A focus motor stands upright on a microscope carriage, in the operator's view. A narrow tower covers it; this part is its front and top. Datum: the motor's axis, y to the rear, z = 0 on the carriage.

- The motor and its plate take x = ±15, y = ±30, up to z = 121.
- Flat side plates, 1.5 mm thick, close the tower left and right. Over them it is 41 mm wide.
- A rear sheet, with its outer face at y = 64, ends at z = 167. This part must meet it there without a visible joint.
- The tower passes through an opening in a hood, from y = -51.5 to 65.5. In front of the tower the hood hides the carriage.
- The carriage has M3 threads at x = ±7, y = -60.
- It is wiped with isopropanol and should look like one solid piece. 40 a year.

One strip can be foot, front, slope, top and rear lip. I cut it by laser from 1.5 mm 304 stainless, 38 mm wide, so that the side plates bring the tower to 41 mm and leave 4 mm beside the motor plate. Four bends shape it, each with a 1.5 mm inner radius.

The front stands at y = -50, 1.5 mm clear of the hood's opening. At the bottom the strip turns forward into a 16 mm foot with two holes for M3 screws. The hood covers the foot, so its screws do not show from above.

The top lies at z = 187, and a slope of 38 x 38 mm leads up to it; the slope starts above the motor. At the rear the strip turns down by 20 mm to meet the rear sheet edge to edge.

The joints are welded and the tower is polished afterwards, which hides the seams. Bare stainless stands the wiping, with no coat to wear through.

The model, in CadQuery:

```python
"""Tower band. Here y = 0 is the middle of the tower's depth, 7 mm behind the motor's axis; x and z are as in the brief."""

import math
import cadquery as cq

CLEARANCE = 3.4  # for M3
SKIN = 1.5
TOWER = (41, 114, 187)
TOWER_BEVEL = 38
TOWER_FOOT = 16
TOWER_SEAM = TOWER[2] - 20  # the back is welded on and polished flush

width = TOWER[0] - 2 * SKIN
y0, y1, top = -TOWER[1] / 2, TOWER[1] / 2, TOWER[2]
miter = SKIN * math.tan(math.radians(22.5))

# The bends of the sheet, as (y, z) on its outer and inner side
outer = [(y0, top - TOWER_BEVEL), (y0 + TOWER_BEVEL, top), (y1, top)]
inner = [
    (y0 + SKIN, top - TOWER_BEVEL - miter),
    (y0 + TOWER_BEVEL + miter, top - SKIN),
    (y1 - SKIN, top - SKIN),
]
foot_inner, foot_outer = (y0, SKIN), (y0 + SKIN, 0)

band = (
    cq.Workplane("YZ")
    .polyline(
        [(y0 - TOWER_FOOT, SKIN), foot_inner, *outer, (y1, TOWER_SEAM)]
        + [(y1 - SKIN, TOWER_SEAM), *inner[::-1], foot_outer, (y0 - TOWER_FOOT, 0)]
    )
    .close()
    .extrude(width / 2, both=True)
)

# The inner bend radius is one thickness
for corners, radius in (([foot_inner, *inner], SKIN), ([foot_outer, *outer], 2 * SKIN)):
    for y, z in corners:
        band = band.edges(cq.selectors.NearestToPointSelector((0, y, z))).fillet(radius)

# Clearance holes for the panel screws in the foot
holes = (
    cq.Workplane("XY")
    .pushPoints([(-7, y0 - 10), (7, y0 - 10)])
    .circle(CLEARANCE / 2)
    .extrude(SKIN)
)

result = band.cut(holes)
```
